Behind the lifting handle of an underwater vehicle, a bumper keeps handling gear from striking the steel block that the handle stands on. The block's aft face is 25.4 mm wide and 19.05 mm high and has an M8 thread in its middle, 14 mm deep. The hull's painted surface runs parallel to the bumper's axis, 13.5 mm below it. At worst the vehicle's weight, 600 N, leans on the free end along the axis. It must not mark what it touches, and crews replace it by hand; 300 a year, used in sea water.

Acetal is hard enough to bear the load, soft enough not to mark steel or paint, and hardly takes up water. A round part with a thread on one end is turned from rod in one go.

The head is 18 mm in diameter. That stays within the block's 19 mm face and leaves 4.5 mm to the hull. It stands 35 mm proud, and its free end is rounded to 6 mm so that nothing catches.

The M8 stud is 12 mm long and cut from the same piece. A relief groove behind the thread lets the shoulder seat flat on the block. Along the axis the shoulder carries the load: 600 N on about 177 mm² is 3.4 MPa.

The weak spot is the groove, 6.2 mm across. Screwed home, the head tips over its shoulder's edge, 8.5 mm from the axis, so a sideways push at the tip pulls the groove with 35 / 8.5 = 4.1 times its force. Acetal's 65 MPa on 30 mm² is 1960 N, so it breaks at some 480 N at most, and sooner as the groove also bends. Once it has worked loose, the shoulder no longer helps, and some 40 N at the tip reaches acetal's strength. So it snaps before the block suffers, and a new one screws in once the stub is out.

The model, in OpenSCAD:

```openscad
// Buffer.

$fn = 96;

shank_d = 8;
shank_length = 12;
shank_bevel = 0.8;

groove_d = 6.2;
groove_width = 2.5;

head_d = 18;
head_length = 35;
head_bevel = 0.5;
head_radius = 6;

// Points of a quarter arc, from its outer side to its top.
function quarter_arc(center, r) =
    let (steps = $fn / 4)
    [for (i = [0:steps]) center + r * [cos(90 * i / steps), sin(90 * i / steps)]];

// The turned piece's half section, as (radius, z) points.
module half_section() {
    polygon(concat(
        [
            [0, -shank_length],
            [shank_d / 2 - shank_bevel, -shank_length],
            [shank_d / 2, -shank_length + shank_bevel],
            [shank_d / 2, -groove_width],
            [groove_d / 2, -groove_width],
            [groove_d / 2, 0],
            [head_d / 2 - head_bevel, 0],
            [head_d / 2, head_bevel]
        ],
        quarter_arc([head_d / 2 - head_radius, head_length - head_radius], head_radius),
        [[0, head_length]]
    ));
}

module buffer() {
    rotate_extrude()
        half_section();
}

buffer();
```
